We need the tilting head for a quadcopter's nose camera; the pilot sets it with a fingertip. 30,000 a year.

Origin: where the tilt axis (x) crosses the line of sight (z, forward).
- Camera module: 8.5 mm square and 2.3 long, its back at z 0; lens 8.2 across, ending at z 9.4; front glass 6 across. A flat cable leaves at the back. The horizon must be level within 1°.
- Pivot: cheeks 13.2 apart. Beyond them are seats for 2 mm rubber rings of 1 mm cord, centred at x ±7.2, then plain 2.3 mm bores out to x ±8.7.
- Stops: hollowed for a round body 12 mm across. The lower one bears about 5.5 mm from the axis.
- Load: 20 N at the front end, 10.6 from the axis, against a stop. That puts about 10 N on each side of the pivot.

Used indoors. Keep it light.

The head is small, visible and gets pushed about, so I mould it in ABS. The mould opens along the line of sight. The pivot stubs lie in the plane of the open back, where the mould parts, so they need no slides.

The stubs are 2 mm thick and reach x ±8.6. With 10 N about 1.8 mm out from the housing's side, bending is 10 x 1.8 / 0.785 = 23 MPa, which ABS carries. A rib inside backs each one.

The housing is 12.8 mm wide, which leaves 0.2 mm at each cheek. Four ribs near the module's corners leave it at most 0.04 mm a side. Over 3.75 mm that is 0.6° of roll while the glue sets. The lens seat has 0.06 mm all round for glue.

The 12 mm barrel ends 1.2 mm ahead of the lens and shields it. Its mouth flares to 9.8 mm, so a ray 57° off axis still leaves the edge of the glass freely.

CAD program (CadQuery, mm):

```python
"""Camera housing."""

import cadquery as cq

DRAFT = 0.7
HOUSING_W, HOUSING_H, HOUSING_L, HOUSING_R, HOUSING_WALL = 12.8, 12.4, 3.4, 3.2, 1.1
BARREL_D, BARREL_END = 12, 10.6
MODULE_W = 8.5
MODULE_L = 2.3
LENS_D = 8.2
LENS_SEAT_L, LENS_SEAT_END, GLUE_GAP = 2.9, 7.8, 0.06
KEY_D, STUB_D, STUB_END = 1.5, 2, 8.6
CLOCK_Y, CLOCK_W, CLOCK_PLAY = 3.3, 0.9, 0.04  # four ribs bear near the module's corners and keep the horizon level


def barrel():
    return cq.Workplane("XY", origin=(0, 0, HOUSING_L)).circle(BARREL_D / 2).extrude(BARREL_END - HOUSING_L, taper=DRAFT)


outline = cq.Sketch().rect(HOUSING_W, HOUSING_H).vertices().fillet(HOUSING_R).reset()
housing = (
    cq.Workplane("XY")
    .placeSketch(outline)
    .extrude(HOUSING_L, taper=DRAFT)
    .union(barrel())
    .faces(">Z")
    .edges()
    .fillet(0.3)
)

# open back, with a rib behind each stub, and four that clock the module
back = (
    cq.Sketch()
    .rect(HOUSING_W - 2 * HOUSING_WALL, HOUSING_H - 2 * HOUSING_WALL)
    .vertices()
    .fillet(HOUSING_R - HOUSING_WALL)
    .reset()
    .push([(-HOUSING_W / 2, 0), (HOUSING_W / 2, 0)])
    .rect(HOUSING_W - MODULE_W - 0.2, KEY_D + 0.1, mode="s")
    .reset()
    .rarray(HOUSING_W, 2 * CLOCK_Y, 2, 2)
    .rect(HOUSING_W - MODULE_W - 2 * CLOCK_PLAY, CLOCK_W, mode="s")
    .reset()
)
housing = housing.cut(cq.Workplane("XY").placeSketch(back).extrude(MODULE_L, taper=DRAFT))

# their lead-ins
lead_in = (
    cq.Workplane("XZ")
    .polyline([(-MODULE_W / 2 - 0.4, 0), (MODULE_W / 2 + 0.4, 0), (MODULE_W / 2, 0.7), (-MODULE_W / 2, 0.7)])
    .close()
    .extrude(CLOCK_W / 2 + 0.05, both=True)
)
for y in (-CLOCK_Y, CLOCK_Y):
    housing = housing.cut(lead_in.translate((0, y, 0)))

# lens seat with its lead-in, and the hood
seat = LENS_D / 2 + GLUE_GAP
bore = (
    cq.Workplane("XZ")
    .polyline([
        (0, MODULE_L),
        (seat + 0.3, MODULE_L),
        (seat + 0.1, MODULE_L + 0.3),
        (seat, LENS_SEAT_END - LENS_SEAT_L),
        (seat, LENS_SEAT_END),
        (BARREL_D / 2 - HOUSING_WALL, BARREL_END),
        (0, BARREL_END),
    ])
    .close()
    .revolve(360, (0, 0, 0), (0, 1, 0))
)
housing = housing.cut(bore)

key_start = MODULE_W / 2 + 0.1
stub_start = HOUSING_W / 2 - HOUSING_WALL + 0.1
stub = (
    cq.Workplane("YZ", origin=(key_start, 0, 0))
    .circle(KEY_D / 2)
    .extrude(stub_start - key_start)
    .faces(">X")
    .workplane()
    .circle(STUB_D / 2)
    .extrude(STUB_END - stub_start)
    .faces(">X")
    .edges()
    .chamfer(0.3)
)

result = housing.union(stub).union(stub.mirror("YZ"))
```
